A racing quadcopter's receiver has two thin wire aerials, which must stand up clear of the propellers.

Requirements, measured along the axis from the floor of the socket that holds this part:

- The socket has a 3.1 mm bore, 8 mm deep, and the part is glued in.
- The aerial's coax, 1.1 mm in diameter, is threaded through from below. Its screened length ends at 98 mm, and must be supported to within 5 mm of that.
- The last 31 mm of bare wire stays free.
- A heat-shrink sleeve closes the upper end and grips the coax.
- Air at 30 m/s pushes with 0.2 N, 44 mm beyond the socket's mouth.
- It should bend in a crash and spring back, and must not screen the radio.
- Two per craft, ten a year.

Metal or carbon so close to the bare wire would disturb the radio, so I take nylon tube, which also bends a long way before it breaks.

The socket settles the outside at 3 mm. A 0.6 mm wall leaves a 1.8 mm bore, enough to thread a 1.1 mm coax without a fight. The wind's moment at the socket is 0.2 N × 44 mm = 8.8 N mm. Over a section modulus of 2.3 mm³ that is 3.8 MPa, well within PA6.

The length is 96 mm: 8 mm in the socket and 88 mm free. The coax's screen ends 2 mm higher, where the shrunk sleeve narrows down on it.

Nothing else is needed, so the tube is sawn square from stock.

CAD program (FreeCAD, mm):

```python
"""Aerial tube."""

import FreeCAD as App
import Part
from FreeCAD import Vector

TUBE_D = 3
TUBE_WALL = 0.6
TUBE_L = 96
outside = TUBE_D
bore = TUBE_D - 2 * TUBE_WALL
length = TUBE_L
z = 0

tube = Part.makeCylinder(outside / 2, length, Vector(0, 0, z))
result = tube.cut(Part.makeCylinder(bore / 2, length, Vector(0, 0, z)))

Part.show(result)
```
